- Holds a flooded motor under a board and rings its propeller with a duct.
- Datum: x aft on the shaft's axis, zero at the middle mounting screw.
- Mounting tab: 5 thick, 68 long, ending 45 from the axis; M5 holes at x −20, 0, 20, 54.5 from the axis.
- Motor: flange 60 across, front face at x −30; four M4 on a 44 circle, at 45° to the tab, in steel sleeves 6 across and 8 long, with heads 7.2 across in front. Shaft 10 across, its front end at x −30.5. Rotor 63 across, from x −13.5 to 56; it needs cooling water.
- Motor leads: bundle 11.4 across, 21.5 from the axis on the tab's side; it runs on to x −68, 85 from the axis.
- Propeller: 140 across, tips near x 114; it comes out rearward.
- Loads: 324 N forward, twice that in overload; 250 N on the duct at x 130.
- Sea water. 200 a year, no moulds.

Pod, struts and duct are sintered as one piece in PA12. At 200 a year a mould won't pay, and one piece has no joint where the duct is knocked.

The wall is 4 mm round a 67 mm bore, which leaves 2 mm of water round the rotor. Six windows with ramps admit that water just ahead of it. An 8 mm bulkhead takes the thrust, and the sleeves press into it. The hollow nose drains through three 5 mm holes. A solid keel inside it guides the leads out.

The throat is 146 mm, 3 mm clear of the blade tips. The six struts run ahead of the propeller, so the exit stays free. They are about 8 to 10 mm thick over most of their length and thicker at the pod. I estimate that 250 N still closes 2.5 to 2.8 mm of the gap, which needs a test.

The fork's cheeks are 4.25 mm each. In overload an outer screw carries 648 × 54.5 / 40 = 883 N from the moment and 216 N directly, together 909 N, or 909 / (8.5 × 5) = 21 MPa.

The part in build123d (millimetres):

```python
"""Pod."""

import functools
import itertools
import math
from build123d import *

AXIS_Z = 185  # height of the propeller axis: heights count from the mount on the board, and make_pod takes this off them; x = 0 is the middle pod screw
WEB_T = 5  # mounting tab
FIN_BOTTOM, FIN_H = 28, 72
FIN_TOP = FIN_BOTTOM + FIN_H
TAB_L = 68
TAB_TOP = 140
POD_SCREW_XS = (-20, 0, 20)
POD_SCREW_Z = 130.5
POD_D, POD_BORE, POD_REAR = 75, 67, 42
NOSE = [(-95.5, 0), (-93.8, 5.2), (-88, 13.4), (-78, 22.8), (-70, 28.1), (-60, 32.8), (-50, 35.8), (-34, POD_D / 2)]
NOSE_INSIDE = [(-91, 0), (-85.5, 11.2), (-76, 20.4), (-68.5, 25.2), (-59, 29.2), (-49, 32), (-38, POD_BORE / 2)]
BULKHEAD_X, BULKHEAD_HOLE = NOSE_INSIDE[-1][0], 19
KEEL_L, KEEL_W, KEEL_TOP = 26, 24, 12  # the solid part of the nose that guides the phase leads to their hole
NOSE_HOLE_D, NOSE_TUBE_D = 7.6, 12
DRAINS, DRAIN_D, DRAIN_PCD = 3, 5, 61  # the hollow nose floods, vents and drains through these ways, which pass the motor's base between the windows
WINDOW_X, WINDOW_L, WINDOW_W, WINDOW_R = -20, 14, 16, 2
EDGE_BLEND = 0.6  # round the windows and the cable hole
WINDOW_SILL = (-18.5, 31)  # where the ramp ends
FORK_T, FORK_BOTTOM, FORK_BLEND = 14, 122, 1.5
FORK_PLAY = 0.5
LEAD_HOLE_D = 13.4
STRUTS, DUCT_BLEND = 6, 2.5
STRUT = [  # radius, x of the leading and of the trailing edge, thickness
    (36, 14.5, 41.5, 13.6), (37.8, 16.2, 42.5, 11.2), (40, 17.5, 46, 9.8), (43, 19, 51.5, 9.3), (47, 21.5, 58, 8.9), (51, 25, 65, 8.6), (55, 30, 71.5, 8.3),
    (59, 37, 78.5, 8.1), (63, 45, 85.5, 8), (67, 54, 92, 8), (71, 63.5, 98.5, 8), (75, 73.5, 105, 8), (78.5, 83, 111, 8), (81, 90, 115, 8)]
STRUT_FULLNESS = 4  # of the section: 2 is an ellipse, 4 has flat sides and round edges
PROP_D, TIP_GAP = 140, 3
THROAT = PROP_D / 2 + TIP_GAP
DUCT_OUTSIDE = [(161, 78), (130, 80.8), (100, 83.2), (93, 83.6)]
DUCT_LIP = [(89.3, 83), (88, 81), (89.3, 78.5)]
DUCT_INSIDE = [(96, 75.1), (105, 73.3), (114, THROAT), (128, THROAT), (144, 73.8), (161, 76.8)]
MOTOR_X = -30
BASE_D = 60
BASE_PLAY = 0.6
MOTOR_PCD = 44  # four M4, as on the 63 frame
SLEEVE_D = 6
SLEEVE_PRESS = 0.1
LEAD_R = 21.5
STATOR_X = -12.5
COIL_END = 4.5
CROSSOVER_T = 2
LEAD_IN = 0.5
PHASE_SLEEVE_END = FIN_TOP - 1
MAX = (Align.CENTER, Align.CENTER, Align.MAX)


def bolt_circle(diameter):
    return [(diameter / 2 * math.cos(math.radians(a)), diameter / 2 * math.sin(math.radians(a))) for a in (45, 135, 225, 315)]


def smooth(points, first, last):
    """A spline through the points that starts and ends in the given directions."""
    points = [Vector(p) for p in points]
    run = [0, *itertools.accumulate((b - a).length for a, b in zip(points, points[1:]))]
    return Edge.make_spline(points, [Vector(first).normalized(), Vector(last).normalized()], parameters=run, scale=False)


def strut_section(chord, thickness):
    full = lambda value: math.copysign(abs(value) ** (2 / STRUT_FULLNESS), value)
    turns = [math.radians(quarter + step) for quarter in range(0, 360, 90) for step in (0, 20, 45, 70)]
    with BuildSketch() as section:
        with BuildLine():
            Spline(*[(chord / 2 * full(round(math.cos(t), 9)), thickness / 2 * full(round(math.sin(t), 9))) for t in turns], periodic=True)
        make_face()
    return section.sketch


def make_strut():
    with BuildPart() as strut:
        loft([Plane.XZ.offset(-radius) * Pos((leading + trailing) / 2, 0) * strut_section(trailing - leading, thickness) for radius, leading, trailing, thickness in STRUT])
    return strut.part


def make_window():
    """What one water inlet takes from the pod: a rounded opening with a ramp at its front."""
    front = WINDOW_X - WINDOW_L / 2
    with BuildPart() as window:
        with BuildSketch(Plane.XZ.offset(-WINDOW_SILL[1] + 3)):
            with Locations((WINDOW_X, 0)):
                RectangleRounded(WINDOW_L, WINDOW_W, WINDOW_R)
        extrude(amount=-POD_D / 4)
        with BuildSketch():
            Polygon((front - 1, 0), (WINDOW_SILL[0] + 0.1, 0), (WINDOW_SILL[0] + 0.1, WINDOW_SILL[1]), (front - 1, POD_D / 2 - EDGE_BLEND), align=None)
        revolve(axis=Axis.X, mode=Mode.SUBTRACT)
    return window.part


def is_opening(edge):
    """An edge of a window or of the cable hole that lies on the pod's skin."""
    skin, ends = smooth(NOSE, (0, 1), (1, 0)), [edge @ t for t in (0, 0.5, 1)]
    on_skin = lambda p: abs(math.hypot(p.Y, p.Z) - POD_D / 2) < 0.01 if p.X > NOSE[-1][0] else skin.distance_to((p.X, math.hypot(p.Y, p.Z), 0)) < 0.01
    window = all(abs(p.X - WINDOW_X) < WINDOW_L / 2 + 0.01 for p in ends)
    cable = all(BULKHEAD_X - KEEL_L < p.X < BULKHEAD_X and p.Z < 0 for p in ends)
    return (window or cable) and all(map(on_skin, ends))


@functools.cache
def make_pod():
    """Pod, struts and duct about the x axis, drawn upside down: the tab and the board are toward -z."""
    round_about = [Rot(k * 360 / STRUTS, 0, 0) for k in range(STRUTS)]
    screws = bolt_circle(MOTOR_PCD)
    with BuildPart() as tubes:  # the nose's hollow, which leaves the keel and the tubes round the motor screws' ways
        with BuildSketch():
            with BuildLine():
                add(smooth(NOSE_INSIDE, (0, 1), (1, 0)))
                Polyline(NOSE_INSIDE[-1], (BULKHEAD_X, 0), NOSE_INSIDE[0])
            make_face()
        revolve(axis=Axis.X)
        with BuildSketch(Plane.YZ):
            with Locations(screws):
                Circle(NOSE_TUBE_D / 2)
        extrude(amount=NOSE[0][0], mode=Mode.SUBTRACT)
        with Locations((BULKHEAD_X, 0, -KEEL_TOP)):
            Box(2 * KEEL_L, KEEL_W, POD_D / 2, align=MAX, mode=Mode.SUBTRACT)
    with BuildPart() as pod:
        with BuildSketch():
            with BuildLine():
                add(smooth(NOSE, (0, 1), (1, 0)))
                Polyline(NOSE[-1], (POD_REAR, POD_D / 2), (POD_REAR, 0), NOSE[0])
            make_face()
        revolve(axis=Axis.X)
        with BuildSketch(Plane.XY.offset(FORK_BOTTOM - AXIS_Z)):
            RectangleRounded(TAB_L, FORK_T, 1)
        extrude(amount=AXIS_Z - FORK_BOTTOM - POD_BORE / 2)
        fillet(pod.edges(Select.NEW), FORK_BLEND)
        with BuildSketch():
            with BuildLine():
                Spline(*DUCT_OUTSIDE, *DUCT_LIP, *DUCT_INSIDE)
                Line(DUCT_INSIDE[-1], DUCT_OUTSIDE[0])
            make_face()
        revolve(axis=Axis.X)
        strut = make_strut()
        add([turn * strut for turn in round_about])
        fillet([edge for edge in pod.edges(Select.NEW) if edge.center().X > DUCT_LIP[1][0]], DUCT_BLEND)
        with BuildSketch():  # motor room, the base's pilot and the room of the shaft's end
            seat = (BASE_D + BASE_PLAY) / 2
            Polygon((BULKHEAD_X - 1, 0), (POD_REAR + 1, 0), (POD_REAR + 1, POD_BORE / 2 + 1 + LEAD_IN), (POD_REAR - LEAD_IN, POD_BORE / 2), (WINDOW_SILL[0], POD_BORE / 2), (WINDOW_SILL[0], seat + 0.3),
                    (WINDOW_SILL[0] - 0.3, seat), (MOTOR_X, seat), (MOTOR_X, BULKHEAD_HOLE / 2), (BULKHEAD_X - 1, BULKHEAD_HOLE / 2), align=None)
        revolve(axis=Axis.X, mode=Mode.SUBTRACT)
        add(tubes.part, mode=Mode.SUBTRACT)
        window = make_window()
        add([turn * window for turn in round_about], mode=Mode.SUBTRACT)
        with BuildSketch(Plane.YZ.offset(BULKHEAD_X)):
            with Locations(screws):
                Circle(NOSE_HOLE_D / 2)
        extrude(amount=NOSE[0][0], mode=Mode.SUBTRACT)
        with BuildSketch(Plane.YZ.offset(BULKHEAD_X)):
            with Locations(screws):
                Circle((SLEEVE_D - SLEEVE_PRESS) / 2)
        extrude(amount=MOTOR_X - BULKHEAD_X, mode=Mode.SUBTRACT)
        with BuildSketch(Plane.YZ.offset(BULKHEAD_X)):  # the nose's drains; the first is lowest in use
            with PolarLocations(DRAIN_PCD / 2, DRAINS, 90):
                Circle(DRAIN_D / 2)
        extrude(amount=WINDOW_SILL[0] - BULKHEAD_X, mode=Mode.SUBTRACT)
        bend, slant = (Pos(0, 0, -AXIS_Z) * way for way in phase_route()[1:3])  # the phase leads pass the bulkhead and leave the nose on the tab's side
        add(lead_body(LEAD_HOLE_D, Wire([bend, slant.trim(0, 0.6)])), mode=Mode.SUBTRACT)
        fillet([edge for edge in pod.edges() if is_opening(edge)], EDGE_BLEND)
        with Locations((0, 0, TAB_TOP + FORK_PLAY - AXIS_Z)):
            Box(TAB_L + 2, WEB_T + FORK_PLAY, TAB_TOP - FORK_BOTTOM + 1, align=MAX, mode=Mode.SUBTRACT)
        with BuildSketch(Plane.XZ):
            with Locations([(x, POD_SCREW_Z - AXIS_Z) for x in POD_SCREW_XS]):
                Circle(5.5 / 2)
        extrude(amount=FORK_T / 2, both=True, mode=Mode.SUBTRACT)
    return pod.part


def phase_route():
    """The middle line of the three phase leads, from the winding toward the board; z counts from the mount there, not from the shaft's axis."""
    with BuildLine(Plane.XZ) as route:
        first = Line((STATOR_X - COIL_END - CROSSOVER_T, AXIS_Z - LEAD_R), (MOTOR_X, AXIS_Z - LEAD_R))
        bend = JernArc(first @ 1, first % 1, 18, 58)
        slant = Line(bend @ 1, bend @ 1 + (bend % 1) * 33)
        drop = JernArc(slant @ 1, slant % 1, 33, 32)
        Line(drop @ 1, ((drop @ 1).X, PHASE_SLEEVE_END))
    return route.line.edges().sort_by(Axis.Z, reverse=True)


def lead_body(diameter, way):
    with BuildPart() as lead:
        with BuildSketch(Plane(way @ 0, z_dir=way % 0)):
            Circle(diameter / 2)
        sweep(path=way)
    return lead.part


result = make_pod()
```
